On the silver clamp, the height at which the arm touches the work must be adjustable by hand tools. Your part does that and carries the soft pad.

Datum is the arm's underside. The arm has an M8 thread, 16.8 mm long, straight up from there. A 4 mm thick M8 lock nut, 13 mm across flats, tightens against the underside. The pad is 10 mm across. Its stem is 5.05 mm thick and 3 mm long, with a small ring, 5.25 mm across, 2 to 2.3 mm from the pad's back. The pad must stay on when the clamp lifts, and be replaceable.

The pad's back has to be settable anywhere from 15 to 35 mm below the datum, with about one diameter of thread still in the arm. It is pushed up along its axis by at most 739 N, in coolant mist. 3,000 are needed each year.

The load is light: 739 N on an M8 thread's stress area, 36.6 mm², is about 20 MPa. So I choose for cutting speed: 11SMnPb30 hexagon bar, turned in one piece and nickel-plated against the coolant.

The hexagon is 13 mm across flats, so one spanner size fits bolt and nut. It is 5.3 mm high, which gives the pad's stem its depth. The M8 shank is 40 mm long, threaded to 2 mm from the head, where the nut stops. With the pad's back 36.8 mm below the arm, 8.5 mm of shank is still inside it. Screwed up until the nut is caught between head and arm, the pad's back is 11.3 mm below. That covers the range asked.

The stem presses into a 5 mm hole, 3.5 mm deep, with a chamfered mouth. Inside, a groove 5.6 mm across starts 1.9 mm from the face. The pad's ring springs into it and holds when the clamp lifts, yet a worn pad can be pulled out.

The part in FreeCAD (millimetres):

```python
"""Pressing bolt, from the upper face of its head, its shank upward. The arm's underside lies 6 to 31.5 mm above this origin, as the bolt is set."""

import math
import FreeCAD as App
import Part
from FreeCAD import Vector

LEAD_IN = 0.5
DRILL_POINT = 140
M8 = 8
M8_PITCH = 1.25
BOLT_L = 40
BOLT_AF = 13
BOLT_HEAD = 5.3
PAD_HOLE = 5
PAD_STEM_L = 3
BEAD_Z = 2
CATCH_D, CATCH_Z, CATCH_W = 5.6, BEAD_Z - 0.1, 1.5  # the groove that the ring on the pad's stem springs into


def point_length(d):
    return d / 2 / math.tan(math.radians(DRILL_POINT / 2))


def drilled(d, z, depth):
    """A blind hole with the drill's point, upward from z."""
    bore = Part.makeCylinder(d / 2, depth, Vector(0, 0, z))
    point = Part.makeCone(d / 2, 0, point_length(d), Vector(0, 0, z + depth))
    return bore.fuse(point)


def hexagon(across_flats, z0, z1):
    """A hexagon with its corners turned off at 30 degrees."""
    flat, corner = across_flats / 2, across_flats / math.sqrt(3)
    outer = corner + 0.1
    bevel = (outer - flat) * math.tan(math.radians(30))
    points = [Vector(corner * math.cos(math.radians(60 * i)), corner * math.sin(math.radians(60 * i)), z0) for i in range(6)]
    head = Part.Face(Part.makePolygon(points + points[:1])).extrude(Vector(0, 0, z1 - z0))
    for z, r0, r1 in ((z0, flat, outer), (z1 - bevel, outer, flat)):
        base = Vector(0, 0, z)
        ring = Part.makeCylinder(outer, bevel, base).cut(Part.makeCone(r0, r1, bevel, base))
        head = head.cut(ring)
    return head


head = hexagon(BOLT_AF, -BOLT_HEAD, 0)

shank = Part.makeCylinder(M8 / 2, BOLT_L)
tip = [e for e in shank.Edges if abs(e.CenterOfMass.z - BOLT_L) < 1e-3]
shank = shank.makeChamfer(0.6 * M8_PITCH, tip)

bolt = head.fuse(shank)
bolt = bolt.cut(drilled(PAD_HOLE, -BOLT_HEAD, PAD_STEM_L + LEAD_IN))
bolt = bolt.cut(Part.makeCone(PAD_HOLE / 2 + LEAD_IN, PAD_HOLE / 2, LEAD_IN, Vector(0, 0, -BOLT_HEAD)))
bolt = bolt.cut(Part.makeCylinder(CATCH_D / 2, CATCH_W, Vector(0, 0, CATCH_Z - BOLT_HEAD)))

result = bolt.removeSplitter()
Part.show(result)
```
